- Strip on the inside of a cabinet's side wall that a horizontal board rests on. Four carry boards; a fifth carries only a cable clamp.
- Zero is the middle of the wall, and distances run along it.
- Legs stand 622 apart at its ends. Two stiles, 19 thick, have their middles at ±279, and only they are drilled for the strip's screws; a third, at zero, isn't.
- The boards are 12 thick. The floor is fixed by 4 x 30 screws at ±240, the cash shelf by the same screws at 120 and 240 toward the door, which is to the left on one wall and to the right on the other.
- The clamp, 7 thick, is fixed at ±60 on the face toward the room with 2.9 x 16 screws.
- Worst load is 50 N down, from a full cash box.
- We'd like one pattern for all five needed this year.

Five strips with three duties can be one piece if it carries every hole and is symmetrical. That costs a few unused holes and saves sorting.

I saw it from 19 mm planed oak, 618 x 30, which leaves 2 at each leg. Two countersunk holes at ±279 meet the stiles. The top edge has four pilots of 2.8 at ±120 and ±240. A 30 mm screw through a 12 mm board enters by 18, so they are 20 deep, and the height of 30 leaves 9 below their points. Two pilots of 2.0 at ±60, 11 deep in the face, take the clamp.

With 50 N at mid-span between the stiles, the stress is 50 x 558 / 4 over 2,850 mm³, or 2.4 MPa. Oak bears many times that.

The model, in build123d:

```python
"""Cleat. It lies with its wall face on z = 0 and its top edge at +y."""

import math
from build123d import *

BOARD = 19  # planed oak
BASE_W = 750
LEG = 64
SPAN = BASE_W - 2 * LEG  # between two legs
STILE_W = 64
CLEAT_H, CLEAT_L, CLEAT_SCREW_Y = 30, 618, 240
SHELF_SCREW_Y = (CLEAT_SCREW_Y / 2, CLEAT_SCREW_Y)
LOOM_SCREWS = 120
LOW = (Align.CENTER, Align.CENTER, Align.MIN)
BACK = Vector(0, 1, 0)
UP = Vector(0, 0, 1)
SIDES = (-1, 1)


def circle_of(d, count, start=0):
    return [(d / 2 * math.cos(a), d / 2 * math.sin(a)) for a in (math.radians(start + 360 * k / count) for k in range(count))]


def rod(start, way, d, length):
    return Solid.make_cylinder(d / 2, length, Plane(origin=start, z_dir=way))


def drilled(start, way, d, depth):
    """A blind hole with the drill's point."""
    end = Vector(start) + Vector(way) * depth
    return rod(start, way, d, depth).fuse(Solid.make_cone(d / 2, 0, 0.3 * d, Plane(origin=end, z_dir=way)))


def screw_holes(places, d):
    """Countersunk clearance holes for wood screws of diameter d."""
    with Locations(*places):
        CounterSinkHole(d / 2 + 0.25, d, counter_sink_angle=90)


def pilots(points, way, d, depth):
    return [drilled(p, way, round(0.7 * d, 1), depth) for p in points]


with BuildPart() as cleat:
    Box(CLEAT_L, CLEAT_H, BOARD, align=LOW)
    screw_holes([(s * (SPAN - STILE_W) / 2, 0, BOARD) for s in SIDES], 4)
    add(pilots([(s * y, CLEAT_H / 2, BOARD / 2) for s in SIDES for y in SHELF_SCREW_Y], -BACK, 4, 20), mode=Mode.SUBTRACT)
    add(pilots([(x, y, BOARD) for x, y in circle_of(LOOM_SCREWS, 2)], -UP, 2.9, 11), mode=Mode.SUBTRACT)

result = cleat.part
```
